- Closes most of a cable opening in the side of a robot's shoulder casting, and holds the motor leads that come out of it.
- One on each side, the far one turned end for end: 800 a year.
- Datum: the middle of a flat machined pad, 187 mm wide and 177 high; x along the pad, y up.
- The opening is about 145 × 95 mm with round ends, centred at (−60, 27), so it runs past the pad's left edge.
- The leads leave at its left end, near x = −110, then loop up and over to the right. They need a fixing point near (10, 130).
- Load: only the leads' weight and their tug as the robot moves.
- Oil mist and dust. The leads must not chafe on any edge.

This is a lid with a cable anchor, so one flat laser-cut blank does both jobs without a bend. It is 3 mm S355, 180 × 170 mm.

The left edge has a rounded notch, 20 mm deep, beside the leads' way out. A 48 mm tongue rises from the top edge to y = 136. A slot of 26 × 14 mm in it leaves a 12 mm bridge, and a cable tie goes round that at the asked point.

Only three corners have a screw hole, for M6. The fourth would lie over the opening, where there is no iron to thread.

The outline works on either side of the robot, so there is one part number. The blanks are tumbled to round their edges, for the leads' sake, and then powder coated.

The model, in FreeCAD:

```python
"""Window cover."""

import FreeCAD as App
import Part
from FreeCAD import Vector

CLEAR = 6.6  # M6

WINDOW_COVER_SIZE = (180, 170)
CABLE_WINDOW = (-60, 27)
TIE_BRIDGE = (10, 130)
WINDOW_BOLTS = [(-70, -70), (74, -70), (74, 70)]

THIN = 3.04


def oblong(a, b, radius, at=(0, 0)):
    """A plate with rounded corners, centred at a point."""
    x, y = a / 2 - radius, b / 2 - radius
    arcs = []
    for n, (i, j) in enumerate(((1, 1), (-1, 1), (-1, -1), (1, -1))):
        centre = Vector(at[0] + i * x, at[1] + j * y, 0)
        arcs.append(Part.makeCircle(radius, centre, Vector(0, 0, 1), 90 * n, 90 * (n + 1)))
    edges = []
    for here, after in zip(arcs, [*arcs[1:], arcs[0]]):
        start = here.valueAt(here.LastParameter)
        end = after.valueAt(after.FirstParameter)
        edges += [here, Part.makeLine(start, end)]
    return Part.Face(Part.Wire(edges)).extrude(Vector(0, 0, THIN))


def make_window_cover():
    cover = oblong(*WINDOW_COVER_SIZE, 8)
    cover = cover.cut(oblong(120, 70, 34, (-WINDOW_COVER_SIZE[0] / 2 - 40, CABLE_WINDOW[1])))
    x, y = TIE_BRIDGE
    cover = cover.fuse(oblong(48, 72, 8, (x, y - 30))).removeSplitter()
    cover = cover.cut(oblong(26, 14, 3, (x, y - 13)))
    for x, y in WINDOW_BOLTS:
        cover = cover.cut(Part.makeCylinder(CLEAR / 2, THIN + 2, Vector(x, y, -1)))
    return cover


result = make_window_cover()
Part.show(result)
```
